Please design the outer half of the case for a cleaning robot's left wheel drive. Datum: the wheel axis, u rearward, v up, w outward from the joint with the inner half.

- 608 bearing (22 × 7) on the axis, gear-side face at w 13.5; the axle's other bearing is centred at w −11.
- 4 mm gear pin at u 35.5, v 0, ending at w 16.5.
- Half each of a 27.7 × 38 motor (u from 57.5, with a boss 10 × 2 on its face; behind it a 24 mm encoder, whose socket is 8.2 wide across w 0 and reaches up to v −4) and a 9 × 4 worm bearing (u 20.2 to 24.2), both along v −23, w 0.
- Gears: 56 mm across on the axis, 38 mm on the pin; hubs reach w 13.3.
- Wheel-arch wall: inner face at w 18.6 at the height of the axis, leaning outward by 0.6° toward the top; hole 27.2 on the axis, screw holes 3.3 at (−12, 32), (24, 32), (75, −4.5), (20, −34.5). The inner half is screwed on at the same points and brings a lip 0.8 × 1.2 round the gears.
- Wheel hub: inner face at w 25.5. A felt ring, 25 across and 3 thick, is glued to this half in front of it, against hair.

The wheel pushes the axle up with 30 N at w 37.5, and at peak torque its gear adds 56 N at w 8. That torque also pushes the axle forward, with 19 N at the wheel and 20 N at the gear. Dust and hair are about. 10,000 a year.

The outer bearing takes up to 30 × 48.5/28 + 56 × 19/28 = 90 N upward and 19 × 48.5/28 + 20 × 19/28 = 46 N forward, together 101 N, so its seat must stay round and stiff. Glass-filled nylon does that with 2 mm walls, and injection moulding forms the gear room, motor bed and bosses together. Moulded bores are not accurate enough for a press fit, so the bearing seat is bored 0.03 mm under size.

The seat stands in a round pilot of 26.95 mm that enters the arch wall's 27.2 mm hole. The pilot centres the drive, and the screws only clamp it. Four bosses reach out to the wall and take a screw at each end: one from the wall, one from the inner half. Ribs tie the three bosses beside the gears to the case.

The worm's bearing sits between two shoulders, which take its thrust both ways. A groove 1.4 mm deep round the gear room receives the other half's lip. The pin has an 8 mm boss with a 3.96 mm hole, a light press.

The part in CadQuery (millimetres):

```python
"""Left gear housing. The outer half: its pilot enters the arch wall, and four screws hold its feet to it."""

import math
import cadquery as cq

SHELL_WALL, WALL = 3.0, 2.0
DRAFT = 0.6
PILOT = 2.3
BOSS = 6.4
SEAT_PRESS = 0.03
AXLE_Z = 78
ARCH_X = 95.6
SPLIT_X = 74
MODULE = 1
GEAR_TEETH = 54
PINION_TEETH = 17
WORM_WHEEL_TEETH = 36
WORM_PITCH_D = 10
IDLER_U = MODULE * (GEAR_TEETH + PINION_TEETH) / 2
WORM_V = -(MODULE * WORM_WHEEL_TEETH + WORM_PITCH_D) / 2
WORM_BEARING = (4, 9, 4, 5.6)  # 684: bore, outside, width, inner ring
WORM_SHOULDER = -11.3
MOTOR_U = 57.5
MOTOR_D = 27.7
MOTOR_L = 38
CASE_OUT = 13.5
AXLE_BEARING = (8, 22, 7, 12.5)  # 608
PILOT_D = 27
PILOT_END = 22.3
IDLER_PIN = (4, -11.5, 16.5)
CASE_SCREWS = [(-12, 32), (24, 32), (75, -4.5), (20, -34.5)]


def slope(angle):
    return math.tan(math.radians(angle))


def rect(u0, u1, v0, v1):
    """A rectangle between limits."""
    return cq.Sketch().push([((u0 + u1) / 2, (v0 + v1) / 2)]).rect(u1 - u0, v1 - v0).reset()


def prism(sketch, height, draft=DRAFT):
    """The sketch drawn up from the split, narrowing by the draft."""
    return cq.Workplane("XY").placeSketch(sketch).extrude(height, taper=draft)


def drafted_round(spot, d, root, tip):
    """A round boss or cored hole that is d across at its tip."""
    height = abs(tip - root)
    return cq.Solid.makeCone(
        d / 2 + height * slope(DRAFT), d / 2, height, cq.Vector(*spot, root), cq.Vector(0, 0, tip - root)
    )


def along_worm(d, start, end):
    """A cylinder on the axis of the worm and the motor."""
    return cq.Workplane("YZ", origin=(start, WORM_V, 0)).circle(d / 2).extrude(end - start)


def rounded(sketch, height, r):
    """A prism whose far rim is rounded: the room of a well, or its outside."""
    return prism(sketch, height).faces(">Z").edges().fillet(r)


def arch_wall_x(z):
    """The outside of the wall behind a wheel at that height."""
    return ARCH_X + (z - AXLE_Z) * slope(DRAFT)


def case_outline(grow=0):
    """The room of the gears, in u and v."""
    front, r = MOTOR_U - WALL + grow, MODULE * GEAR_TEETH / 2 + 2.5 + grow
    corners = [
        (-r, -r, r - 0.01),
        (front, -r, 2 + grow),
        (front, 17 + grow, 13 + grow),
        (12 + grow / 2, r, 20),
        (-r, r, r - 0.01),
    ]
    outline = cq.Sketch().polygon([c[:2] for c in corners + corners[:1]])
    for u, v, radius in corners:
        outline = outline.reset().vertices(cq.selectors.NearestToPointSelector((u, v, 0))).fillet(radius)
    return outline.reset()


def motor_cradle(grow):
    """One half of the motor's bed along u, and with grow the wall round it."""
    ends = prism(rect(MOTOR_U - 0.15 - grow, MOTOR_U + MOTOR_L + 0.35 + grow, -60 - grow, 20 + grow), 20)
    return along_worm(MOTOR_D + 2 * grow, 0, 120).intersect(ends)


def case_foot(v):
    """Where a boss at that height meets the arch wall."""
    return arch_wall_x(AXLE_Z + v) - SHELL_WALL - SPLIT_X - 0.02


# outside of the gear room, motor cradle and flange
part = (
    rounded(case_outline(WALL), CASE_OUT + WALL, 1.5 * WALL)
    .union(motor_cradle(WALL))
    .union(cq.Workplane("XY").pushPoints(CASE_SCREWS).circle((BOSS + 1.6) / 2).extrude(WALL))
    .union(
        cq.Workplane("XY")
        .polyline([
            (MOTOR_U - 4, 6),
            (MOTOR_U - 4, WORM_V),
            (MOTOR_U + MOTOR_L, WORM_V + 15),
            (CASE_SCREWS[2][0] + 2, -1),
        ])
        .close()
        .extrude(WALL)
    )
)

# screw bosses, cored from both ends, with ribs to the case
for u, v in CASE_SCREWS:
    tip = case_foot(v)
    part = (
        part.union(drafted_round((u, v), BOSS - 0.4, 0, tip))
        .cut(drafted_round((u, v), PILOT - 0.1, 0, 8.6))
        .cut(drafted_round((u, v), PILOT - 0.1, tip, tip - 8))
    )
    if u < MOTOR_U:
        part = part.union(prism(rect(u - 2.2, u + 2.2, *sorted((0.7 * v, 0.93 * v))), CASE_OUT + WALL))

part = part.cut(rounded(case_outline(), CASE_OUT, WALL / 2))

# Half of the seat of the worm's bearing, with a shoulder at each end; it is cored from outside, and clears the final gear.
u0, u1 = IDLER_U + WORM_SHOULDER - WORM_BEARING[2], IDLER_U + WORM_SHOULDER
r, gear = WORM_BEARING[1] / 2, MODULE * (GEAR_TEETH + 2) + 1.6
block_height = CASE_OUT + 1
grow = block_height * slope(DRAFT)
block = (
    prism(rect(u0 - 1.5 - grow, u1 + 1.6 + grow, WORM_V - 7.2 - grow, WORM_V + r + 1.2 + grow), block_height)
    .mirror("XY")
    .translate((0, 0, block_height))
    .cut(drafted_round((0, 0), gear - 0.3 - 2 * grow, 0, block_height))
)
core = rect(u0 + 0.2, u1 - 0.1, WORM_V - r, WORM_V + r - 0.5).circle((gear + 3) / 2, mode="s")
part = (
    part.union(block)
    .cut(prism(core, CASE_OUT + WALL - (r + 1.8)).mirror("XY").translate((0, 0, CASE_OUT + WALL)))
    .cut(along_worm(2 * r, u0, u1))
    .cut(along_worm(2 * r - 1.4, u0 - 2, u1 + 2))
)

# motor bed, shaft hole and encoder opening
motor_end = MOTOR_U + MOTOR_L
part = (
    part.cut(motor_cradle(0).faces("<X").edges("not |Y").fillet(0.9))  # under the can's own radius
    .cut(along_worm(10.2, MOTOR_U - WALL - 1, MOTOR_U))
    .cut(along_worm(24.4, motor_end, motor_end + 4))
    .cut(cq.Workplane("XY").box(4, 20, 8.4, centered=(False, False, True)).translate((motor_end, WORM_V, 0)))
)

# pilot, rising from the case in a fillet; its foot is sunk in the case
pilot_r = (PILOT_D - 0.05) / 2
pilot = (
    cq.Workplane("XY", origin=(0, 0, CASE_OUT + WALL))
    .circle(pilot_r)
    .extrude(PILOT_END - CASE_OUT - WALL, taper=DRAFT)
    .union(
        cq.Workplane("XY", origin=(0, 0, CASE_OUT + WALL - 0.5)).circle(pilot_r + WALL / 2 + 0.1).extrude(0.5)
    )
    .faces("|Z")
    .faces(">Z[-2]")
    .edges(cq.selectors.RadiusNthSelector(0))
    .fillet(WALL / 2)
)

# A bored press seat with a lead-in
_, outside, width, _ = AXLE_BEARING
seat_r = (outside - SEAT_PRESS) / 2
seat = (
    cq.Workplane("XZ", origin=(0, 0, CASE_OUT))
    .polyline([(0, 0), (seat_r + 0.3, 0), (seat_r, 0.8), (seat_r, width), (0, width)])
    .close()
    .revolve(360, (0, 0), (0, 1))
)
part = (
    part.union(pilot)
    .cut(seat)
    .cut(cq.Workplane("XY", origin=(0, 0, CASE_OUT)).circle(17 / 2).extrude(PILOT_END - CASE_OUT))
)

# idler pin
part = part.union(drafted_round((IDLER_U, 0), 8, CASE_OUT + 1, IDLER_PIN[2] + 1.6)).cut(
    cq.Workplane("XY", origin=(IDLER_U, 0, CASE_OUT))
    .circle((IDLER_PIN[0] - 0.04) / 2)
    .extrude(IDLER_PIN[2] - CASE_OUT)
)

# rebate round the gear room at the split
part = part.cut(prism(case_outline(0.9), 1.4, 0).cut(prism(case_outline(-0.1), 1.4, 0)))

result = part
```
